When the crawler is stowed, its cable plug needs a place on the reel where it stands upright and is easy to grasp. Heights count from the level at which the plug rests.
- Plug: 20 mm nose reaching 10 mm below that level. The rim of its locking nut, 24 mm inside and 28 mm outside, carries the weight.
- Side plate: 28 mm to the right of the plug's axis, with two M4 clearance holes 7 and 23 mm below.
- Front panel: 27 mm ahead of the axis. Its side flange lies against the side plate, from 25 mm below the plug's level downward, and its edge is 7 mm ahead of the axis.
- The plug drops in and lifts out with one hand, often gloved.
- It arrives wet; water must not collect under its contacts.
- A careless push of 100 N downward must do no harm.
- 200 a year.

A ring on a short arm does the job in one piece. It is milled from aluminium 6061; at 200 a year no casting pattern is called for.

The bore is 20.3 mm, so the nose drops in freely, and a 1 mm chamfer guides it. The ring is 30 mm across and gives the nut's rim a full seat. It stands 12 mm clear of the front panel. The bore goes right through the 30 mm height, so water runs out.

The arm is 12 mm wide, which leaves 1 mm to the front panel's flange, and ends flat on the side plate, with two M4 threads 9.5 mm deep, 16 mm apart. A push of 100 N at 28 mm is 2.8 N m. Taken by the upper screw alone, 23 mm above the lower edge, that is about 120 N. Radii of 5.5 mm join arm and ring, and suit an ordinary end mill. The piece is tumbled for the hand and anodised.

The part in CadQuery (millimetres):

```python
"""Plug holder."""

import cadquery as cq

INNER = 176
PLUG = (148, 29)
PLUG_NOSE_D = 20
HOLDER_TOP = 175
HOLDER_H = 30
HOLDER_SCREWS = (152, 168)
PITCH = {2: 0.4, 2.5: 0.45, 3: 0.5, 4: 0.7, 5: 0.8, 6: 1, 10: 1.5}


def tapped_hole(d, depth):
    """A tapped hole with its drill point, from the origin along -X."""
    core, drilled = d - PITCH[d], depth + 2 * PITCH[d]
    return (
        cq.Workplane("XY")
        .polyline([
            (0, 0),
            (0, d / 2),
            (-depth, d / 2),
            (-depth, core / 2),
            (-drilled, core / 2),
            (-drilled - 0.3 * core, 0),
        ])
        .close()
        .revolve(360, (0, 0), (1, 0))
    )


reach = INNER - PLUG[0]
holder = (
    cq.Workplane("XY")
    .circle(15)
    .extrude(-HOLDER_H)
    .union(
        cq.Workplane("XY")
        .center(reach / 2, 0)
        .rect(reach, 12)
        .extrude(-HOLDER_H)
    )
    .edges("|Z").edges("<X")
    .fillet(5.5)
)

nose_d = PLUG_NOSE_D + 0.3
holder = (
    holder.faces(">Z")
    .workplane(origin=(0, 0, 0))
    .cskHole(nose_d, nose_d + 2, 90)
)

for z in HOLDER_SCREWS:
    holder = holder.cut(tapped_hole(4, 9.5).translate((reach, 0, z - HOLDER_TOP)))

result = holder
```
